Design the seat for a battery pack in the top of a rope-flown camera. The pack is 90 mm wide, 240 long and 56 high, weighs 1.6 kg, and is pushed in from the rear by hand. Measure from the point on the deck under the pack's middle. The deck has two M4 threads, 59.5 mm to each side. A hold-down strap, 40 mm wide, uses the same two threads; its feet reach from 45.5 to 67.5 mm out and must lie level with the pack's underside. A rubber bumper behind the pack presses it forward, so your piece has to stop it at the front. Emergency stops reach 1 g. It's dry under the hood. We build 24 a year.

A flat sheet with one bend does this: 1 mm 5052, laser-cut and left bare because it stays dry. The floor is 70 mm wide and ends flush with the pack at the rear.

Two ears, 135 mm across and 40 mm wide, run out under the strap's feet. The strap's own screws then hold the tray through 4.5 mm holes, and feet and pack stand on the same level.

At the front a lip rises to 22 mm. Its inner face stands 2 mm beyond the pack's end, which is the bend's inside radius, so the pack's square lower edge comes to rest at the foot of the bend. At 1 g the pack pushes with 16 N. Even at the lip's top edge that gives 16 × 21/(70 × 1²/6) = 29 MPa, which soft sheet carries easily.

CAD program (build123d, mm):

```python
"""Battery tray."""

from functools import cache
from build123d import *

SHEET = 1
BEND_R = 2
PACK = (90, 240, 56)
STRAP_W = 40
STRAP_FOOT = 22
TRAY_LIP = 22
CLEARANCE = {3: 3.4, 4: 4.5, 5: 5.5, 6: 6.6, 8: 9, 10: 11, 12: 13.5}


def outline(*points):
    """A polygon; a third number rounds that corner."""
    with BuildSketch() as shape:
        turning = sum(a[0] * b[1] - b[0] * a[1] for a, b in zip(points, points[1:] + points[:1]))
        Polygon(*[p[:2] for p in (points if turning > 0 else points[::-1])], align=None)
        for x, y, r in [p for p in points if len(p) == 3]:
            fillet(shape.vertices().sort_by_distance((x, y, 0))[0], r)
    return shape.sketch


STRAP_SPAN = PACK[0] + 1
STRAP_SCREWS = [(s * (STRAP_SPAN / 2 + STRAP_FOOT - 8), 0) for s in (-1, 1)]
TRAY_SPAN, TRAY_W = PACK[1] + 2 * BEND_R, PACK[0] - 20


@cache
def make_battery_tray():
    """The pack slides in from the rear, against the lip; a rubber bumper on a thumb screw stands behind it."""
    half, big, rear = TRAY_SPAN / 2, BEND_R + SHEET, PACK[1] / 2
    with BuildPart() as tray:
        extrude(Plane.YZ * outline((-half - SHEET, TRAY_LIP), (-half - SHEET, 0, big), (rear, 0), (rear, SHEET), (-half, SHEET, BEND_R), (-half, TRAY_LIP)), TRAY_W / 2, both=True)
        with BuildSketch():
            Rectangle(STRAP_SPAN + 2 * STRAP_FOOT, STRAP_W)
            with Locations(STRAP_SCREWS):
                Circle(CLEARANCE[4] / 2, mode=Mode.SUBTRACT)
        extrude(amount=SHEET)
    return tray.part


result = make_battery_tray()
```
